A stove door's latch hook needs something to pull against that does not scrape. Design the part that sits on the keeper pin.

Datum: the pin's axis. The pin is hardened steel, 4 mm in diameter, fixed in both cheeks of a pocket in the iron front. The pocket is 12.5 mm wide at its floor and just over 13 where your part runs. The floor lies 15.5 mm behind the axis, and the hook and its swing take the last 10 mm of that. The hook is 8 mm thick and may sit a little to either side. It pulls with up to about 350 N at each closing.

The place is hot, with graphite paste as the only lubricant. The pin is driven through the part at assembly. Two go into each stove, so 4,000 a year.

What matters here is drag. On a roller the sliding happens at the 4 mm pin and not at the 10 mm surface that the hook touches, so friction resists the hook with only 4/10 of the force.

The outside diameter is 10 mm, a stock bar size, and leaves 0.5 mm to the hook's space. The 4.1 mm bore turns freely on the pin and still lets it be driven through. At 11.5 mm long, the roller nearly fills the pocket, so the 8 mm hook lands on it wherever the door's play puts it, yet about 0.75 mm stays free at each end.

The pressure on the pin is 350 / (4 × 11.5) = 7.6 MPa, low enough for plain steel with graphite. So I use free-cutting 11SMnPb30, faced, drilled and parted off on a lathe, then tumbled and blackened.

The part in CadQuery (millimetres):

```python
"""Roller."""

import cadquery as cq

ROLLER_D = 10
ROLLER_BORE = 4.1
ROLLER_L = 11.5

result = (
    cq.Workplane("XY")
    .circle(ROLLER_D / 2)
    .circle(ROLLER_BORE / 2)
    .extrude(ROLLER_L)
)
```
